- Joins the top plate of a lift column to the column's side wall, so that the top can be taken off. One tab on each side.
- Datum: top edge of the side wall, at the column's open front.
- The wall is 8 mm thick, with two 13 mm holes for M12 bolts, 28 mm down and 42 and 102 mm back. The tab lies on its inner face.
- The top plate rests on the wall's top edge and ends 130 mm back.
- Two 8 mm hanger plates are welded to the tab's inner face. The rear one lies 118.5 to 126.5 mm back and is 35 mm deep, the front one 93.5 to 101.5 mm back and 14 mm deep.
- A carriage rises to 55 mm below the datum.
- Load: 36 kN downwards on each tab if a rope takes a whole side's load.
- Dry, indoors. 2,000 a year.

This is a flat strip under moderate stress, so mild steel S235 will do. It is laser-cut from 8 mm plate and coated after welding.

It is 50 mm deep, which covers the rear hanger's 35 mm weld and stays 5 mm above the carriage. Its length is 108 mm, from the top plate's rear edge to 20 mm beyond the front bolt, all of it available for the weld to the top plate.

The top plate rests on the wall, so the load runs up the tab into the plate and down the wall. The bolts only hold the top in place. If just the 33 mm of tab beside the two hangers carried the pull, 36 kN over 33 × 8 mm would be 136 MPa.

The holes are 13 mm like the wall's, so the bolts go through with play.

The part in CadQuery (millimetres):

```python
"""Top tab. The origin is on the floor, 2770 below the brief's datum; x points to the front, y up."""

import cadquery as cq

COL_TOP = 2770
TOP_REAR = -130
TOP_BOLTS = (-102, -42)
TOP_BOLT_Z = 2742
TAB_T = 8

result = (
    cq.Workplane("XY")
    .moveTo(TOP_REAR, TOP_BOLT_Z - 22)
    .lineTo(TOP_BOLTS[1] + 20, TOP_BOLT_Z - 22)
    .lineTo(TOP_BOLTS[1] + 20, COL_TOP)
    .lineTo(TOP_REAR, COL_TOP)
    .close()
    .pushPoints([(x, TOP_BOLT_Z) for x in TOP_BOLTS])
    .circle(13 / 2)
    .extrude(TAB_T)
)
```
